Skimmed oil leaves its trough through this outlet and runs by gravity to a drum, at 6 L/h and no pressure. The end plate is 1 mm thick and has a 20.15 mm hole, centred 9 mm above the top of the trough's floor; the outlet is welded there. No oil should stay behind on the floor.

The hose is soft clear PVC, 19 mm bore and 25 mm outside, held by a clip 6 mm wide. An operator pulls it on and off by hand. Up to 40 mm behind the plate is free. Mineral oil with some coolant; 1,500 needed yearly.

To drain the floor fully, the bore must start at floor level. An 18 mm bore centred 9 mm up does exactly that, and with 1 mm walls the tube is 20 mm outside and fits the hole. It starts flush with the plate's inner face, so no rim holds oil back.

The spout is 30 mm long, which leaves 29 mm behind the plate for hose and clip. Its tip is 19 mm, the hose's own bore, so the hose starts easily. Over 6 mm it widens to a 21.5 mm barb, which stretches the hose by 13 %, and then steps back to 20 mm. The clip closes behind that step.

I turn it from stainless 316, which welds to the plate and stands the coolant. Barb, bore and step come from the lathe.

The part in CadQuery (millimetres):

```python
"""Spout, drawn on end: its axis is Z, the end plate's inner face is z = 0, and the tip points down."""

import cadquery as cq

HOSE_BORE = 19
TROUGH_T = 1
SPOUT_D = 20
SPOUT_L = 30
BARB_D = 21.5
BARB_L = 6

result = (
    cq.Workplane("XZ")
    .polyline([
        (SPOUT_D / 2 - TROUGH_T, 0),
        (SPOUT_D / 2, 0),
        (SPOUT_D / 2, BARB_L - SPOUT_L),
        (BARB_D / 2, BARB_L - SPOUT_L),
        (HOSE_BORE / 2, -SPOUT_L),
        (SPOUT_D / 2 - TROUGH_T, -SPOUT_L),
    ])
    .close()
    .revolve(360, (0, 0, 0), (0, 1, 0))
)
```
